Please design the lever that props a corkscrew's handle on the bottle for the second half of the pull. Its notch must take a lip of 18.5 mm bore and 27 to 30 mm outside, about 55 mm from the pivot.

Closed position, pivot as origin, x toward the tail, y toward the handle, z from the middle plane:
- Handle nose, z = ±2.45, with a 0.5 mm washer on its back.
- Pivot bush, 4.85 mm in front and 3.85 mm at the back.
- A shorter lever outside this one, inner faces at z = ±4.35 near the pivot and ±5.5 from x = 12 to 36. Pushed in 9°, it must stop against this lever at about (34, -3.3). Its 6 mm tongue rests on this lever at y = -9.2, x = 42 to 45.
- A spring wire bears up at (14, -3.3), z = -4.1 to -5.1.
- The worm, 9 mm across, along y = -2 from x = 47.

The lip pushes with up to 230 N. Total width at most 14 mm. Wet; 100,000 yearly.

A channel folded from 1 mm strip of 420 stainless suits the volume: one progressive die pierces, trims, steps and folds it, and then it is hardened. The channel is 13 mm wide outside, which leaves 1 mm on each side of the worm. Inner bend radii are 1.5 mm.

The web runs only from x = 41.8 to 63.5. Ahead of it two arms, 6.6 mm deep, step in 1.4 mm to pass inside the shorter lever with 0.4 mm to spare. They step in another 1.15 mm to ears that clear the nose by 0.5 mm. The arms' lower edges, at y = -3.3, are the stop for the shorter lever and the seat for the spring wire.

The walls end at x = 55.4 and form the notch, with the web running on outside the neck. Each arm carries 115 N. Even if the full 2.55 mm offset from wall to ear acts as bending, the stress is about 280 MPa, low for hardened strip.

The ears' holes are 5.0 and 4.0 mm.

The part in FreeCAD (millimetres):

```python
"""Long lever."""

from math import radians, sin, tan

import FreeCAD as App
import Part
from FreeCAD import Vector

CORE_T = 2.5
LINER_T = 1.2
MID = 6.5  # half the handle
STEEL = CORE_T / 2 + LINER_T
WAVE_HIGH = 0.5
BUSH_HOLES = (5.0, 4.0)
SHEET_T, BEND_R, LEVER_GAP, LEVER_HALF, WEB_Y, ARM_HALF = 1.0, 1.5, 0.4, MID, -10.2, 3.3
WALL_Y, MIDDLE_R, STEP = WEB_Y + SHEET_T + BEND_R, BEND_R + SHEET_T / 2, SHEET_T + LEVER_GAP
EAR_Z = STEEL + WAVE_HIGH + SHEET_T  # outside of the long lever's ears
EAR_STEP = LEVER_HALF - STEP - EAR_Z
LONG_WEB = (41.8, 63.5)
LONG_JOGGLES = [(39.7, STEP, 30), (13.5, EAR_STEP, 12)]
LONG_EAR = [(5.5, -ARM_HALF, 5), (1.5, -4.3, 4), (-4.3, -4.3, 4), (-4.3, 4.3, 4), (1.5, 4.3, 4), (5.5, ARM_HALF, 5)]
LONG_WALL = [(LONG_WEB[0], WALL_Y, 0), (37.6, -ARM_HALF, 1), *LONG_EAR, (37.4, ARM_HALF, 1), (40.5, 0.8, 8), (49, 0.7, 40), (55.4, 1.3, 1),
             (55.3, -5.4, 0.8), (LONG_WEB[1], WALL_Y, 0)]


def outline(corners):
    """The face within corners (x, y, radius), the first of them sharp."""
    points = [Vector(x, y, 0) for x, y, _ in corners]
    edges = []
    last = points[0]
    for i in range(1, len(corners)):
        corner, radius = points[i], corners[i][2]
        if radius == 0:
            edges.append(Part.LineSegment(last, corner).toShape())
            last = corner
            continue
        back = (points[i - 1] - corner).normalize()
        ahead = (points[(i + 1) % len(points)] - corner).normalize()
        half = back.getAngle(ahead) / 2
        start = corner + back * (radius / tan(half))
        middle = corner + (back + ahead).normalize() * (radius / sin(half) - radius)
        end = corner + ahead * (radius / tan(half))
        edges.append(Part.LineSegment(last, start).toShape())
        edges.append(Part.Arc(start, middle, end).toShape())
        last = end
    edges.append(Part.LineSegment(last, points[0]).toShape())
    return Part.Face(Part.Wire(edges))


def band_side(joggles, side):
    """Corners of the outer (side 1) or inner (side -1) face of the bent lever strip."""
    shift = side * SHEET_T / 2
    z = LEVER_HALF - SHEET_T / 2 + shift
    line = [(LONG_WEB[1] + 5, z, 0)]
    for start, step, angle in joggles:
        x = start - (MIDDLE_R + shift) * tan(radians(angle / 2))
        line += [(x, z, MIDDLE_R + shift), (x - step / tan(radians(angle)), z - step, MIDDLE_R - shift)]
        z -= step
    return [*line, (-10, z, 0)]


# walls
band = outline(band_side(LONG_JOGGLES, 1) + band_side(LONG_JOGGLES, -1)[::-1])
band.Placement = App.Placement(Vector(0, WEB_Y, 0), App.Rotation(Vector(1, 0, 0), 90))
wall = band.extrude(Vector(0, -2 * WEB_Y, 0)).common(outline(LONG_WALL).extrude(Vector(0, 0, 2 * LEVER_HALF)))

# web and its two folds
fold_z = LEVER_HALF - BEND_R - SHEET_T
outer = (BEND_R + SHEET_T) * sin(radians(45))
inner = BEND_R * sin(radians(45))
x = LONG_WEB[0]
outside = [
    Vector(x, WALL_Y, LEVER_HALF),
    Vector(x, WALL_Y - outer, fold_z + outer),
    Vector(x, WEB_Y, fold_z),
    Vector(x, WEB_Y, -fold_z),
    Vector(x, WALL_Y - outer, -fold_z - outer),
    Vector(x, WALL_Y, -LEVER_HALF),
]
inside = [
    Vector(x, WALL_Y, -LEVER_HALF + SHEET_T),
    Vector(x, WALL_Y - inner, -fold_z - inner),
    Vector(x, WEB_Y + SHEET_T, -fold_z),
    Vector(x, WEB_Y + SHEET_T, fold_z),
    Vector(x, WALL_Y - inner, fold_z + inner),
    Vector(x, WALL_Y, LEVER_HALF - SHEET_T),
]
edges = []
for side, following in ((outside, inside), (inside, outside)):
    edges += [
        Part.Arc(*side[:3]).toShape(),
        Part.LineSegment(side[2], side[3]).toShape(),
        Part.Arc(*side[3:]).toShape(),
        Part.LineSegment(side[5], following[0]).toShape(),
    ]
web = Part.Face(Part.Wire(edges)).extrude(Vector(LONG_WEB[1] - LONG_WEB[0], 0, 0))
lever = web.multiFuse([wall, wall.mirror(Vector(0, 0, 0), Vector(0, 0, 1))])

for hole, direction in zip(BUSH_HOLES, (1, -1)):
    lever = lever.cut(Part.makeCylinder(hole / 2, LEVER_HALF, Vector(0, 0, 0), Vector(0, 0, direction)))

result = lever.removeSplitter()
Part.show(result)
```
